Four AAA cells lie side by side in the back of a toy's hand-held transmitter, and this part closes their box. Datum: the middle of its outer face, which is flush with the case; z goes into the case, mm.

1. Seat in the case: 56.4 (x) x 62.4 (y), corners 2.2 in radius, 1.5 deep.
2. Cells lie along x at 11.2 pitch, their near sides at z 2.05. They must not drop off their contacts when the transmitter is shaken.
3. Screws: two at x 0, y ±27, 2.2 mm thread, with a 1.5 mm neck under the head. Heads are 4.2 across and 1.8 high and must not stand out.
4. Round pockets in the case, 7.2 across and 3.2 deep, surround both screw holes.
5. It opens only with a tool, and loosened screws must stay with it.
6. Yearly need: 100,000.

A flat plate with local detail is a simple ABS moulding. It measures 56 x 62 x 1.5 mm, which leaves 0.2 mm of play all round in the seat.

At each screw the plate forms a cup, 6.9 mm across and 3.2 mm deep, that drops into the case's pocket. The head lies in a 2 mm deep well, just below the surface.

The hole in the cup's floor is 1.8 mm. The 2.2 mm thread has to cut its way through once, after which the 1.5 mm neck turns freely in the hole. An undone screw cannot fall out, because its thread is larger than the hole.

Two ribs, 24 mm apart, run across all four cells on the inside. They end 0.25 mm short of them, so the cells are not squeezed but cannot lift off their contacts.

The part in build123d (millimetres):

```python
"""Cell cover. Its outer face lies on z = 0."""

from build123d import *

TX_BACK = [(0, 0), (-8, 0.4), (-16, 1.4), (-21, 2.9), (-23, 4.6)]
TX_WALL = 1.5
TX_BOSS = 4.6
AAA_D = 10.3
AAA_PITCH = 11.2
BOX_FLOOR = -10.4
COVER = (56, 62)
COVER_SCREW = 27
COVER_HOLE = 1.8
ON_FLOOR = (Align.CENTER, Align.CENTER, Align.MIN)


def both(*spots):
    """The spots and their mirror images across the x axis."""
    return [(u, side * v) for u, v, *_ in spots for side in (1, -1)]


def rod(d, start, end, mode=Mode.ADD):
    with Locations((0, 0, min(start, end))):
        Cylinder(d / 2, abs(end - start), align=ON_FLOOR, mode=mode)


BOX_W, AAA_Z, COVER_WELL = 4 * AAA_PITCH + 0.4, BOX_FLOOR - AAA_D / 2 - 0.25, 2

with BuildPart() as cover:
    with BuildSketch():
        RectangleRounded(*COVER, 2)
    extrude(amount=TX_WALL)
    with Locations(*both((0, COVER_SCREW))):
        rod(6.9, 0, COVER_WELL + 1.2)
        rod(TX_BOSS, 0, COVER_WELL, Mode.SUBTRACT)
        rod(COVER_HOLE, 0, COVER_WELL + 1.2, Mode.SUBTRACT)
    with GridLocations(24, 1, 2, 1):  # ribs that keep the cells down
        Box(1, BOX_W - 2, AAA_Z - AAA_D / 2 - TX_BACK[-1][0] - 0.25, align=ON_FLOOR)

result = cover.part
```
